- Lining between a thigh stump and the rigid frame of an artificial leg; suction in it holds the leg on. 600 a year, each for another scanned limb.
- Datum: centre of the upper face of the flat metal plate in the frame's floor. x to the heel, y to the inner side, z up.
- The frame lies 2 mm outside the limb. It has large windows at front and rear, where muscle must be free to bulge. Under the seat bone its rim ends 14 mm below the lining's trim line.
- At the datum, an M8×0.5 screw comes from above, with a head 27 across and 2.5 high and an O-ring under it. A soft pad, 30.4 across and 3 thick, lies on the head. The limb must feel a flush floor.
- Suction valve for a 24 mm hole at (−11, 58, 42), its axis pointing to the inner side and 12° down.
- Trim line: 250 to 290 high in the middle plane, falling 20° toward the inner side. The seat bone rests on it, 30 to 55° from the rear toward the inner side.
- Weight 1,226 N; skin and sweat.

The lining must seal, follow one limb and give way at the windows. LDPE is soft enough for that and forms easily. Every limb differs, so I draw the sheet by vacuum over that limb's model and trim the brim on a router; no lasting mould is needed.

The wall is 1.7 mm, which leaves 0.3 of the 2 mm as play to the frame. A drawn sheet commonly varies by a fifth, 0.34 mm, which is more than that play; so gauge each lining, and buff its outside down wherever the wall is over 2.0. The floor has a well 5.5 deep, the height of screw head and pad together, so the pad ends flush. It is 30 across at its bottom, and its sides lean 8° so that the socket comes off the model. At its bottom, the rounds inside and outside, 1.5 and 3.2 mm, nearly share their centres, which keeps the wall between 1.7 and 1.9. At its mouth, such a pair would put the 3.2 on the limb's side and leave a groove round the pad, 3.4 wide at the top and 2.7 deep, which the limb would feel. So the round there is only 1, and the groove 1.4 wide and 0.9 deep. Vacuum alone won't draw the sheet into so tight a corner, so a ring presses it in while it is hot; the well is the same for every limb, and one ring serves them all. The wall is 2.6 in that corner, which hangs free over the plate and isn't buffed down. To close the rest of the groove, I ask the pad's designer for 32 across instead of 30.4. The soft pad is then squeezed by 0.6 all round at its foot, and leaves a groove 0.6 wide and 0.2 deep. The screw's hole is 8.4, and the O-ring seals on the flat round it.

At the brim the wall flares outward, so that the bone sits on a surface and not on an edge. Under the seat bone the flare adds 9 to 10 mm; it would reach 17 only above the trim line, which falls outward there.

This seat is still too weak, and only the frame can cure it. The frame ends 14 mm below the trim line, so the lining's last 12 mm stand free. A fifth of the weight, 245 N, with a lever of 5 mm on the 44 mm between 30 and 55°, bends the 1.7 mm wall by 58 MPa, and LDPE yields at about 10. The lip folds, and the bone comes down on the frame's edge. So I ask the frame's designer to raise its rim under the seat bone to 2 below the trim line, measured out on the flare, where that line is lower. The frame is to follow the flare and be 8 thick from its rim down to 40 below the trim line, thickened outward. Until the frame has that rim, no lining may be worn. Half the weight, 613 N, has a lever of up to 10 mm on the wall at the flare's foot, and on the same 44 mm bends it by 13 MPa; the frame's sintered PA12 endures 18. The lining can't do this by itself: under the same load, LDPE would have to be over 9 thick to stay below its yield, and no such sheet would follow the limb. The model below is of the lining alone; the higher, thicker frame is still to be drawn. It is thickened outward, so the lining fits it unchanged.

The part in CadQuery (millimetres):

```python
"""Inner socket. The origin is the middle of the frame's underside, 15.6 mm under the datum; the axes are the same."""

import math
import cadquery as cq


def sin(degrees):
    return math.sin(math.radians(degrees))


def cos(degrees):
    return math.cos(math.radians(degrees))


def tan(degrees):
    return math.tan(math.radians(degrees))


POINT_ANGLE = 140
THIGH_ROWS = [(48, -72, 49, -56, 56), (62, -75, 53, -59, 59), (86, -77, 60, -63, 62), (120, -78, 67, -67, 65), (160, -80, 74, -71, 68),
              (198, -81.5, 82, -75, 71), (235, -83, 93, -78, 74), (265, -84, 105, -80, 77), (290, -85.5, 113, -81, 80), (345, -91, 120, -83, 84)]
LIMB_END_ROWS = [(16, -28, 25, -25, 25), (20, -39, 32, -34, 34), (26, -50, 38, -42, 42), (32, -59, 42, -47, 47), (39, -67, 45.5, -52, 52)]
SOCKET_FULLNESS, FRAME_WALL, INNER_WALL, SOCKET_GAP = 2.2, 4.3, 1.7, 0.3
FLOOR_T, WALL_BLEND = 10.6, 60
FRONT_WALLS = [(40, FRAME_WALL), (95, 3.6), (215, 6), (295, 2.5)]
REAR_WALLS = [(40, FRAME_WALL), (95, 9), (120, 9), (175, 6), (215, 6), (285, 2.5)]
INNER_WALLS = [(80, FRAME_WALL), (145, 3.1), (235, 4)]
BRIM = [(-125, 272), (-85, 289), (-74, 300), (-53, 306), (-3, 305), (32, 301), (60, 290), (76, 277), (92, 267), (120, 266), (165, 266)]
BRIM_SLOPE = 20  # the brim falls toward the inner side
FLARE_H, FLARES = 30, [(-180, 4), (-120, 2), (-15, 2), (5, 5), (30, 17), (55, 17), (85, 10), (140, 5), (180, 4)]
REAR_WINDOW = [(110, 80), (16, 95), (16, 135), (22, 206), (110, 204)]
ANCHOR_T = 5
ANCHOR_TOP = FLOOR_T + ANCHOR_T
CAP_SCREW_THREAD = 8
FLOOR_SCREW_T = 2.5
END_PAD_T = 3
WELL_R = 15
WELL_DEPTH = FLOOR_SCREW_T + END_PAD_T
WELL_DRAFT = 8
WELL_BLEND = 1.5
WELL_EDGE = 1  # the round at the well's mouth, on the limb's side; a larger one leaves a groove round the pad
WELL_FLOOR = ANCHOR_TOP + INNER_WALL
LIMB_FLOOR = ANCHOR_TOP + WELL_DEPTH - LIMB_END_ROWS[0][0]
VALVE_PLANE = cq.Plane(origin=(-11, 58.1, 58), xDir=(1, 0, 0), normal=(0, cos(12), -sin(12)))  # suction valve, low on the inner side
VALVE_HOLE = 24


def turned(points):
    """The solid of a closed half section of (radius, height), turned about the z axis."""
    return cq.Workplane("XZ").polyline(points).close().revolve(360, (0, 0, 0), (0, 1, 0))


def drill(at, along, d, depth):
    """The drill that sinks a bore from that point, with its pointed end."""
    r = d / 2
    bit = turned([(0, 0), (r, 0), (r, depth), (0, depth + r / tan(POINT_ANGLE / 2))])
    return bit.val().moved(cq.Plane(origin=at, normal=along).location)


def blend(rows, count):
    """Rows at even steps, on curves that pass through the given ones and never overshoot them."""
    steps = [max(abs(v - u) for u, v in zip(a, b)) for a, b in zip(rows, rows[1:])]
    rates = [[(v - u) / h for u, v in zip(a, b)] for a, b, h in zip(rows, rows[1:], steps)]
    slopes = [rates[0], *([2 * p * q / (p + q) if p * q > 0 else 0 for p, q in zip(a, b)] for a, b in zip(rates, rates[1:])), rates[-1]]
    out = []
    for i in range(count):
        s, k = i * sum(steps) / (count - 1), 0
        while k < len(steps) - 1 and s > steps[k]:
            s, k = s - steps[k], k + 1
        t, h = s / steps[k], steps[k]
        out.append([(1 + 2 * t) * (1 - t) ** 2 * a + t * (1 - t) ** 2 * h * p + t * t * (3 - 2 * t) * b + t * t * (t - 1) * h * q
                    for a, b, p, q in zip(rows[k], rows[k + 1], slopes[k], slopes[k + 1])])
    return out


def oval(z, x0, x1, y0, y1, count):
    """Points round a level section. A fullness of 2 is an ellipse, 4 nearly square."""
    n = SOCKET_FULLNESS
    points = []
    for k in range(count):
        u, v = cos(110 + 360 * k / count), sin(110 + 360 * k / count)
        size = (abs(u) ** n + abs(v) ** n) ** (1 / n)
        points.append(cq.Vector((x0 + x1) / 2 + (x0 - x1) / 2 * u / size, (y0 + y1) / 2 + (y1 - y0) / 2 * v / size, z))
    return points


def eased(rows, at):
    """The value between rows of (place, value), without kinks; level beyond both ends."""
    for (a, u), (b, v) in zip(rows, rows[1:]):
        if at < b:
            return u + (v - u) * (1 - cos(180 * max(at - a, 0) / (b - a))) / 2
    return rows[-1][1]


BRIM_CURVE = cq.Edge.makeSpline([cq.Vector(x, z, 0) for x, z in BRIM])
BRIM_LINE = [BRIM_CURVE.positionAt(k / 200).toTuple()[:2] for k in range(201)]


def flared(point):
    """The flare follows the brim; beyond it the model eases upright again."""
    (x0, z0), (x1, z1) = next(pair for pair in zip(BRIM_LINE, BRIM_LINE[1:]) if pair[1][0] > point.x)
    rise = point.z + point.y * tan(BRIM_SLOPE) - z0 - (z1 - z0) * (point.x - x0) / (x1 - x0)
    share = 1 + math.tanh(2 * rise / FLARE_H)
    return point + cq.Vector(point.x, point.y, 0).normalized() * (share * eased(FLARES, math.degrees(math.atan2(point.y, point.x))))


def frame_wall(point):
    outer = eased([(-WALL_BLEND, eased(FRONT_WALLS, point.z)), (REAR_WINDOW[1][0], eased(REAR_WALLS, point.z))], point.x)
    return eased([(-WALL_BLEND, outer), (WALL_BLEND, eased(INNER_WALLS, point.z))], point.y)


def socket_skin(end_rows, wall, floor, count=72, tolerance=0.08):
    """A smooth solid that lies the frame's wall and that wall inside the rows; floor moves its lower flat end inward."""
    rings = [[flared(point) for point in oval(*row, count)] for row in blend(end_rows + THIGH_ROWS, count)]
    middles = [sum(ring, cq.Vector()) / len(ring) for ring in rings]
    grid = []
    for i, ring in enumerate(rings):
        before, after = rings[max(i - 1, 0)], rings[min(i + 1, count - 1)]
        normals = [(ring[(k + 1) % count] - ring[k - 1]).cross(after[k] - before[k]).normalized() for k in range(count)]
        points = [p + n * math.copysign(wall + frame_wall(p), n.dot(middles[i] - p)) for p, n in zip(ring, normals)]
        if i in (0, count - 1):
            way = (ring[0] - middles[i]).cross(ring[10] - middles[i]).normalized()
            way = way * math.copysign(1, way.dot(middles[1 if i == 0 else -2] - middles[i]))
            inward = floor if i == 0 else 0
            points = [p + way * (inward - way.dot(p - middles[i])) for p in points]
        grid.append(points + points[:1])
    mantle = cq.Face.makeSplineApprox(grid, tol=tolerance, minDeg=3, maxDeg=3)
    ends = [cq.Face.makeFromWires(cq.Wire.assembleEdges([edge])) for edge in mantle.Edges() if edge.IsClosed()]
    return cq.Solid.makeSolid(cq.Shell.makeShell([mantle, *ends])).fix()


def over_brim(slope, top=420):
    """All that lies over the brim's line, carried across at that slope."""
    way = cq.Vector(0, cos(slope), -sin(slope))
    trim = (
        cq.Workplane("XZ")
        .spline(BRIM)
        .lineTo(BRIM[-1][0], top)
        .lineTo(BRIM[0][0], top)
        .close()
        .translate(way * -120)
    )
    return cq.Solid.extrudeLinear(trim.val(), [], way * 260)


def limb_body(wall):
    """The limb's model with the boss for the well, grown by that wall."""
    floor, radius, lean = WELL_FLOOR - wall, WELL_R + wall, (WELL_DEPTH + 1) * tan(WELL_DRAFT)
    top = floor + WELL_DEPTH + 1
    boss = turned([(0, floor), (radius, floor), (radius + lean, top), (0, top)])
    return (
        cq.Workplane(obj=socket_skin(LIMB_END_ROWS, SOCKET_GAP + INNER_WALL - wall, LIMB_FLOOR + INNER_WALL - wall))
        .union(boss)
        .edges("%CIRCLE").edges(">Z").fillet(WELL_BLEND if wall else WELL_EDGE)
        .edges("%CIRCLE").edges("<Z").fillet(WELL_BLEND + wall)
    )


# Its brim is buffed round after trimming
result = (
    limb_body(INNER_WALL)
    .cut(limb_body(0))
    .cut(cq.Workplane(obj=over_brim(BRIM_SLOPE)))
    .cut(cq.Workplane(obj=drill(VALVE_PLANE.origin + VALVE_PLANE.zDir * 2, VALVE_PLANE.zDir * -1, VALVE_HOLE, 16)))
    .cut(cq.Workplane(obj=drill((0, 0, ANCHOR_TOP), (0, 0, 1), CAP_SCREW_THREAD + 0.4, INNER_WALL + 2)))
)
```
